A small plastic cable outlet stands on a flat, bare aluminium face of a motor, over the hole where the encoder's wires go in. The joint between them must keep out dust and water jets.

From the centre of the outlet:
- The recess under the outlet is 24 x 16 mm. Two opposite corners, at (-12, 8) and (12, -8), are cut off at 45° with 7.8 mm legs, because the M2 screws stand there.
- The outlet's feet touch the metal and leave a gap of 1.55 mm for the seal. They stand in the two cut corners and along the long side at y = -8; the other three sides of the recess are open.
- The outlet's wall, which presses on the seal, is 2 mm thick, measured inward from the recess's edge. Inside it the outlet is hollow.
- A bush with a collar 9.4 mm across sits in the middle and must stay clear.
- Only two screws pull the outlet down, so the seal can't be stiff.
- The face reaches about 105 °C.
- 60,000 a year, fitted by hand before the outlet goes on.

The feet fix the gap, so thickness alone sets the squeeze. A 2 mm sheet pressed to 1.55 mm gives up 0.45 mm, or 22%. That allows for scatter in the sheet, and two M2 screws can manage it in soft rubber. Silicone stands 105 °C without taking much set.

It is cut flat from sheet on a steel-rule die, which costs little to make for such a simple outline.

The edge lies 0.2 mm inside the recess's outline all round, so it drops in between the feet without buckling. The band is 3 mm wide everywhere, including along the two cut corners, where it passes inside the screws. The screw holes therefore stay outside the seal. The outlet's 2 mm wall presses only the outer 1.8 mm of the band, and that is the width that seals; the inner 1.2 mm lies free under the hollow. It makes the ring easier to handle, and its edge, 0.1 mm from the bush's collar at the long sides, stops the ring from sliding out where the recess is open.

That leaves a window of 17.6 x 9.6 mm, which just clears the bush's collar. Corners have a 1 mm radius.

CAD program (FreeCAD, mm):

```python
"""Encoder gasket."""

import math

import FreeCAD as App
import Part
from FreeCAD import Vector

OUTLET_CORNER = 7.8
GASKET_T = 2
GASKET_WEB = 3
GASKET_PLAY = 0.2
ENCODER_OUTLET = (24, 16)


def four(x, y):
    return [(x, y), (-x, y), (-x, -y), (x, -y)]


def outline(corners, radius, height):
    """A plate through corners (x, y), with its upright edges rounded."""
    points = [Vector(x, y, 0) for x, y in corners]
    face = Part.Face(Part.makePolygon(points + points[:1]))
    plate = face.extrude(Vector(0, 0, height))
    upright = [e for e in plate.Edges if abs(e.Vertexes[0].Z - e.Vertexes[1].Z) > height / 2]
    return plate.makeFillet(radius, upright)


def clipped(width, length, corners, inset=0):
    """A rectangle whose listed corners (0 to 3, counter-clockwise from +x +y) are cut off for the screws."""
    cut, out = OUTLET_CORNER - inset * (2 - math.sqrt(2)), []
    for k, (x, y) in enumerate(four(width / 2 - inset, length / 2 - inset)):
        pair = [(x, y - math.copysign(cut, y)), (x - math.copysign(cut, x), y)]
        out += (pair[::-1] if k % 2 else pair) if k in corners else [(x, y)]
    return out


ENCODER_PLAN = (*ENCODER_OUTLET, (1, 3))


def gasket_edges(plan):
    """Outline and window of a gasket."""
    return [clipped(*plan, inset) for inset in (GASKET_PLAY, GASKET_PLAY + GASKET_WEB)]


plan = ENCODER_PLAN

edge, window = gasket_edges(plan)
gasket = outline(edge, 1, GASKET_T).cut(outline(window, 1, GASKET_T))

result = gasket
Part.show(result)
```
